A small engine-driven generator needs a fan on its flywheel, to push air through the flywheel's web and on between the coils.

- The flywheel is a cup, 63 mm in bore and 11 mm deep from the web's face, which is the datum.
- The web has twelve 8.5 mm air holes on a 53.6 mm circle.
- Three M3 screws on a 28 mm circle hold the fan. The clamped thickness under their heads is 3 mm.
- In the middle sits the crank's nut on a 16 mm washer. It is tightened before the fan goes on.
- Seen from the cup's open side, it turns anticlockwise, at up to 10,000 rpm.
- The fan must stay inside the cup. It works in warm, oily air.

Fifty a year are needed.

Nine thin, slanted blades round a hub are awkward to machine, and 50 a year won't pay for a mould. I print the fan in PA12, lying flat, so that the layers run out along the blades.

A 3 mm disc takes the screws, with a 20 mm hole round the nut's washer. A wall 38 mm across and 11 mm high carries the blades. They are 1.4 mm thick, stand at 35° to the plane of rotation and reach out over the web's air holes. With this slope and turning sense they push air toward the web. They end 10 mm above it, inside the cup.

At 10,000 rpm a 0.22 g blade pulls with about 6 N, or 0.35 MPa at its root. The tips' corners stand only 0.3 mm inside the cup, but they turn with it and so can't rub. The 3.4 mm screw holes let the fan lie 0.2 mm off centre. At 10,000 rpm its 5.4 g then pull with about 1.2 N, which is little beside the shaking of the engine's piston. The fan needs no centring when it is fitted.

CAD program (build123d, mm):

```python
"""Generator fan. Blows through the flywheel's web and the stator's slots, and out of the housing's vents."""

from build123d import *

ADD = Mode.ADD
CUT = Mode.SUBTRACT
HANGS = (Align.CENTER, Align.CENTER, Align.MAX)
M3_CLEAR = 3.4
FAN_SCREW_R = 14


def sunk(seats, depth):
    return [place * Pos(0, 0, -depth) for place in seats]


def posts(seats, d, depth, mode=ADD):
    """Round posts that run down from their seats."""
    with Locations(*seats):
        Cylinder(d / 2, depth, align=HANGS, mode=mode)


def bores(seats, d, depth):
    posts(seats, d, depth, CUT)


def tube(d, bore, length, z=0, mode=ADD):
    with BuildSketch(Plane.XY.offset(z)) as ring:
        Circle(d / 2)
        if bore:
            Circle(bore / 2, mode=CUT)
    extrude(ring.sketch, length, mode=mode)


FAN_HOLES = [Rot(0, 0, 60 + 120 * k) * Pos(FAN_SCREW_R, 0) for k in range(3)]

with BuildPart() as fan:
    tube(38, 20, 3)
    tube(38, 35.4, 11)
    for k in range(9):
        with Locations(Rot(0, 0, 40 * k) * Pos(24.2, 0, 6) * Rot(35, 0, 0)):
            Box(13, 12, 1.4)
    tube(35.4, 0, 13, 3, CUT)
    bores(sunk(FAN_HOLES, -3), M3_CLEAR, 3)

result = fan.part
```
